In the dust seal of a blasting tool, a wave spring pushes a leather washer against a turning sleeve. One of these parts lies at each end of the spring, between it and the leather and between it and an aluminium floor.

- Spring: 39.6 mm outside, 33.2 mm inside, three waves, 70 N as fitted.
- Sleeve: the flat end that the leather runs on is 34 mm outside and 30.4 mm inside.
- Room: a 40 mm bore with two opposite slots, 5 mm wide and 45.6 mm across their round ends.
- A fixed plastic tube, 29 mm outside, passes through the middle.
- Each part may take up 1 mm of the room's depth.
- It must slide freely as the leather wears by up to 1 mm, and must not turn.
- It lies in grease with some grit.
- 600 a year, two in each tool.

Three wave crests would dig into leather or aluminium, so a hard, flat plate has to spread them. Over a ring from 30 to 39.6 mm, 70 N is 70 / 525 mm² = 0.13 MPa on average. The leather is squeezed harder on its other face, where only the sleeve's end backs it: from 30.4 to 34 mm, 70 N is 70 / 182 mm² = 0.38 MPa, which leather still stands easily.

The plate uses the full 1 mm allowed, for stiffness between the crests. It is laser-cut from strip that is already hardened spring steel, so nothing warps afterwards, and is then tumbled to take off the burr.

The outside is 39.6 mm, with 0.2 mm of play a side in the room. The 30 mm bore clears the plastic tube by 0.5 mm a side and still lies well inside the spring's 33.2 mm. Two ears, 4.6 mm wide and 45.2 mm across, run in the slots with the same 0.2 mm of play, so the plate slides but can't turn. Both faces are alike, and one part serves both ends of the spring.

The part in CadQuery (millimetres):

```python
"""Spring plate."""

import cadquery as cq

REAR_FELT_D = 46
DUST_ROOM_D = 40
DUST_PLAY = 0.4
SPRING_PLATE_T = 1
EAR_SLOT_W, EAR_SLOT_L = 5, REAR_FELT_D - 0.4  # two ears keep washer and plates from turning
LINER_NOSE_D = 29
bore = LINER_NOSE_D + 1
thickness = SPRING_PLATE_T

ears = (
    cq.Workplane("XY")
    .slot2D(EAR_SLOT_L - DUST_PLAY, EAR_SLOT_W - DUST_PLAY)
    .extrude(thickness)
)

ring = (
    cq.Workplane("XY")
    .circle((DUST_ROOM_D - DUST_PLAY) / 2)
    .extrude(thickness)
    .union(ears)
    .faces(">Z")
    .workplane(origin=(0, 0, thickness))
    .hole(bore)
)

result = ring
```
